The brush deck of a floor scrubber is kept level by parallel links, and each upper link ends at a post on the deck. Seen from the deck's top face, a 6 mm steel plate, the pivot is 102 mm up. There an M8 bolt clamps the post against the end of a sleeve, which stands 1.5 mm outboard of the 8 mm thick link's side; a brush motor's flank is 41 mm outboard of that same side. The frame's floor comes down to 141 mm above the deck. If a brush edge lands on an obstacle while the actuator pushes with 1,500 N, the level part of the link's pull or push is 2 kN. It works in spray, and with two on a machine 1,600 a year are needed.

The 2 kN acts 102 mm above the weld, so bending in the post's own plane decides its shape. It is a flat 6 mm steel lug, laser cut, welded upright on the deck and coated with it.

The foot is 80 mm long, and the sides taper to a round head of 16 mm radius. Width grows with the moment, so the bending stress stays even: 2,000 x 102 / (6 x 80² / 6) = 32 MPa at the foot, and about 33 MPa at most on the way up. The link's middle lies 4 + 1.5 + 3 = 8.5 mm beside the post's, so the pull also twists the post by 2,000 x 8.5 = 17,000 N·mm. That gives about 18 MPa of shear at the foot and 40 MPa just under the head, where the post is 38 mm wide. With the bending there it makes some 70 MPa, well under the 235 MPa at which mild steel yields.

The hole is 8.5 mm, close on the M8 bolt, because play here would let the deck tilt. The bolt presses on it with 2,000 / (8 x 6) = 42 MPa. The head's top is 118 mm above the deck, 23 mm under the frame's floor.

The part in build123d (millimetres):

```python
"""Deck post, drawn at its place on the machine except sideways, where it starts at x = 0: z is the height over the ground, and the deck's top face is at z = 90."""

import math
from functools import cache
from build123d import *

CUT = Mode.SUBTRACT
PLATE = 6
DECK_Z = 84
LINK_FROM = (300, 192)
LINK_RUN = (205, -62)
LINK_RISE = 62


def sin(a):
    return math.sin(math.radians(a))


def tan(a):
    return math.tan(math.radians(a))


def trace(corners, closed=True):
    """Lines through (u, v) corners; a third number rounds that corner."""
    edges, n, ends = [], len(corners), []
    for k, c in enumerate(corners):
        p = Vector(c[0], c[1])
        if len(c) > 2 and c[2]:
            a, b = ((Vector(*corners[(k + i) % n][:2]) - p).normalized() for i in (-1, 1))
            half = a.get_angle(b) / 2
            ends.append((p + a * (c[2] / tan(half)), p + (a + b).normalized() * (c[2] / sin(half) - c[2]), p + b * (c[2] / tan(half))))
        else:
            ends.append((p,))
    for k, end in enumerate(ends):
        if len(end) == 3:
            edges.append(Edge.make_three_point_arc(*end))
        if (closed or k < n - 1) and (end[-1] - ends[(k + 1) % n][0]).length > 1e-4:
            edges.append(Edge.make_line(end[-1], ends[(k + 1) % n][0]))
    return Wire(edges)


def outline(corners, plane=Plane.XY):
    """A closed sketch through the corners, facing the way its plane does."""
    turning = sum(a[0] * b[1] - b[0] * a[1] for a, b in zip(corners, [*corners[1:], corners[0]]))
    return plane * Face(trace(list(corners) if turning > 0 else list(corners)[::-1]))


def span(half, middle=0):
    return middle - half, middle + half


def lug(foot, eye, r, d, t=PLATE):
    """An upright lug with a round end: foot is the two ends of its welded edge."""
    with BuildPart() as part:
        with BuildSketch(Plane.YZ):
            a, b, c = Vector(*foot[0]), Vector(*foot[1]), Vector(*eye)
            turn = math.copysign(1, (b - a).cross(c - a).Z)
            touch = [c + (p - c).normalized().rotate(Axis.Z, way * turn * math.degrees(math.acos(r / (p - c).length))) * r for p, way in ((b, 1), (a, -1))]
            add(outline([foot[0], foot[1], tuple(touch[0])[:2], tuple(touch[1])[:2]]))
            with Locations(eye):
                Circle(r)
                Circle(d / 2, mode=CUT)
        extrude(amount=t)
    return part.part


UPPER_FROM = (LINK_FROM[0], LINK_FROM[1] + LINK_RISE)
LINK_TO, UPPER_TO = ((y + LINK_RUN[0], z + LINK_RUN[1]) for y, z in (LINK_FROM, UPPER_FROM))
DECK_TOP = DECK_Z + PLATE


@cache
def make_deck_post():
    return lug([(y, DECK_TOP) for y in span(40, UPPER_TO[0])], UPPER_TO, 16, 8.5)


result = make_deck_post()
```
